- Task: carry the sealing edge at the end of a vacuum tube whose bolt ring turns freely until it is clamped.
- Datum: the ring's front face, which meets the port. All depths are from there.
- Sealing edge to ISO 3669 CF63: on 77.2, 0.65 deep, flank 20 degrees, against a copper gasket.
- The ring has an 82.5 recess with a flat shoulder 9 deep. The shoulder's bore is 67.5, chamfered 0.8. The ring slides on from behind by hand, often cocked, and must not jam.
- The tube is 304L, 63.5 outside. Its last 1.5 mm is 61.45 outside and 59.7 inside, and ends 5.5 deep. It is joined from the vacuum side.
- The bolts press the shoulder forward with 100 kN.
- 1e-9 mbar, 250 °C bake; 600 a year.

Jamming governs the outside. At 82.3 the insert has 0.2 play in the recess, but a straight wall over its full 7.4 mm would have a diagonal of 82.6 and wedge. I keep a 3 mm pilot, diagonal 82.35, and taper the rest at 15 degrees, which also leads the ring on.

The taper leaves the back flat out to 79.5. With the ring's chamfered bore, the seat runs from 69.1 to 79.5, or 1,220 mm², so 100 kN gives 82 MPa, within the 110 MPa or so at which 304L yields at 250 °C. The sealing edge on 77.2 stands over this seat, so the force passes almost straight through.

Inside, a 64 mouth gives access to a land 1.5 thick, bored 61.5, where the tube's end is fused without filler. A 63.8 socket takes the last 2 mm to the back.

It is turned from forged rings in two chuckings. In bar, inclusions lie lengthwise and could leak straight through the 1.5 mm land. The height of the edge is measured from the back, 8.35, because the back is what seats.

The part in build123d (millimetres):

```python
"""Insert."""

from math import isclose, radians, tan
from build123d import *

RECESS_D = 82.5
KNIFE_D = 77.2
KNIFE_DEPTH = 0.65
KNIFE_ANGLE = 20
FLOOR_DEPTH = 1.2
EDGE_BREAK = 0.2
MOUTH_D = 64
MOUTH_DEPTH = 5.5
LAND_D = 61.5
LAND_T = 1.5
SOCKET_D = 63.8
SETBACK = MOUTH_DEPTH + LAND_T
SEAT_DEPTH = 9
RING_PLAY = 0.2
INSERT_D = RECESS_D - RING_PLAY
PILOT_L = 3  # so short that a cocked ring cannot wedge on it
TAPER_ANGLE = 15  # leads the ring onto the pilot


def flank_depth(d):
    """Depth of the knife edge's flank under the ring's front face, at diameter d."""
    return KNIFE_DEPTH + (d - KNIFE_D) / 2 * tan(radians(KNIFE_ANGLE))


PILOT_END = flank_depth(INSERT_D) + PILOT_L
INSERT_BACK_D = INSERT_D - 2 * (SEAT_DEPTH - PILOT_END) * tan(radians(TAPER_ANGLE))


def round_edges(piece, *places):
    """The circular edges at each (diameter, depth under the face)."""
    return [edge for edge in piece.edges().filter_by(GeomType.CIRCLE) for d, depth in places
            if isclose(edge.radius, d / 2) and isclose(edge.arc_center.Z, -depth)]


def seal_and_socket(d, back):
    """What is cut out of the insert: gasket recess with the knife edge, mouth, weld land and socket."""
    with BuildPart() as room:
        with BuildSketch(Plane.XZ):  # the knife edge stays sharp: it bites the copper gasket
            Polygon((0, 0), (0, -FLOOR_DEPTH), (KNIFE_D / 2, -FLOOR_DEPTH), (KNIFE_D / 2, -KNIFE_DEPTH),
                    (d / 2, -flank_depth(d)), (d / 2, 0), align=None)
        revolve(axis=Axis.Z)
        for bore, start, end in ((MOUTH_D, 0, MOUTH_DEPTH), (LAND_D, MOUTH_DEPTH, SETBACK), (SOCKET_D, SETBACK, back)):
            with BuildSketch(Plane.XY.offset(-start)):
                Circle(bore / 2)
            extrude(amount=start - end)
    return room.part


with BuildPart() as insert:
    with BuildSketch():
        Circle(INSERT_D / 2)
    extrude(amount=-PILOT_END)
    with Locations((0, 0, -(PILOT_END + SEAT_DEPTH) / 2)):
        Cone(INSERT_BACK_D / 2, INSERT_D / 2, SEAT_DEPTH - PILOT_END)
    add(seal_and_socket(INSERT_D, SEAT_DEPTH), mode=Mode.SUBTRACT)
    chamfer(round_edges(insert, (MOUTH_D, FLOOR_DEPTH), (LAND_D, SETBACK), (SOCKET_D, SEAT_DEPTH),
                        (INSERT_D, flank_depth(INSERT_D)), (INSERT_BACK_D, SEAT_DEPTH)), EDGE_BREAK)

result = insert.part
```
